- Gives a toy's driven wheel its grip on hard indoor floors.
- Wheel rim: 14 mm across and 4.4 mm wide. A ridge round its middle is 0.4 mm high, 1.4 mm wide at the root and 0.8 mm at the crest.
- The axle must run 9 mm above the floor.
- Clearances from the axle and the wheel's middle plane: a roof 10.5 mm above, a fixed cheek 2.7 mm inboard.
- Motion: rolls at 228 rpm. Now and then the wheel is swivelled on the spot about a vertical axis 12.7 mm inboard, and scrubs.
- Pull is about 0.5 N at most. A leaning hand adds up to 55 N.
- It must stay on without glue.
- Two per toy, 400,000 a year.

The 9 mm axle height makes the tyre 18 mm across on the wheel, with about 2 mm of rubber over the rim. It is moulded 17.7 mm across, because it grows on the rim: the bore opens by 0.35 mm, while the rubber thins only from 2.025 to about 2.0 mm. Moulded at 18 mm, it would stand about 18.3 mm across on the rim and the axle would run 0.15 mm too high.

TPE is chosen because it moulds on the same presses as rigid plastics, with no curing, and is soft enough to be stripped off the core over its own groove.

Grip on the rim comes from stretch and shape. The bore is 13.65 mm, 2.5 percent under the rim, and a groove in its middle takes the ridge. The stretch carries the driving pull. It also carries the scrub, which runs along the tread because the wheel swivels about a point on its own axle line, and which is no more than the same 0.5 N or so at which the tyre slips on the floor. The groove keeps the tyre from working off sideways when the toy is pushed askew.

The width equals the rim's 4.4 mm, which leaves 0.5 mm to the cheek. Both outer edges are rounded to 1 mm. The flat tread is then 2.4 mm wide, and no sharp edge catches when the wheel swivels.

The model, in build123d:

```python
"""Tyre."""

from build123d import *

TYRE_MOULD_D = 17.7  # grows to 18 on the rim
TYRE_W = 4.4
TYRE_RIDGE = 0.4
RIM_D = 14
TYRE_STRETCH = 0.025


def turned(*points):
    """A closed profile of (radius, z) or (radius, z, blend) revolved about z."""
    with BuildPart() as solid:
        with BuildSketch(Plane.XZ) as profile:
            Polygon(*[p[:2] for p in points], align=None)
            for r, z, blend in (p for p in points if len(p) == 3 and p[2]):
                fillet(profile.vertices().sort_by_distance((r, z, 0))[0], blend)
        revolve(axis=Axis.Z)
    return solid.part


def both_halves(half):
    """A wheel's profile from the half above its middle plane."""
    return half + [(r, -z) for r, z in reversed(half) if z]


r, half = (1 - TYRE_STRETCH) * RIM_D / 2, TYRE_W / 2
with BuildPart() as tyre:
    add(turned(*both_halves([(r + TYRE_RIDGE, 0.4), (r, 0.7), (r, half), (TYRE_MOULD_D / 2, half)])))
    fillet(tyre.edges().filter_by(GeomType.CIRCLE).group_by(SortBy.RADIUS)[-1], 1)

result = tyre.part
```
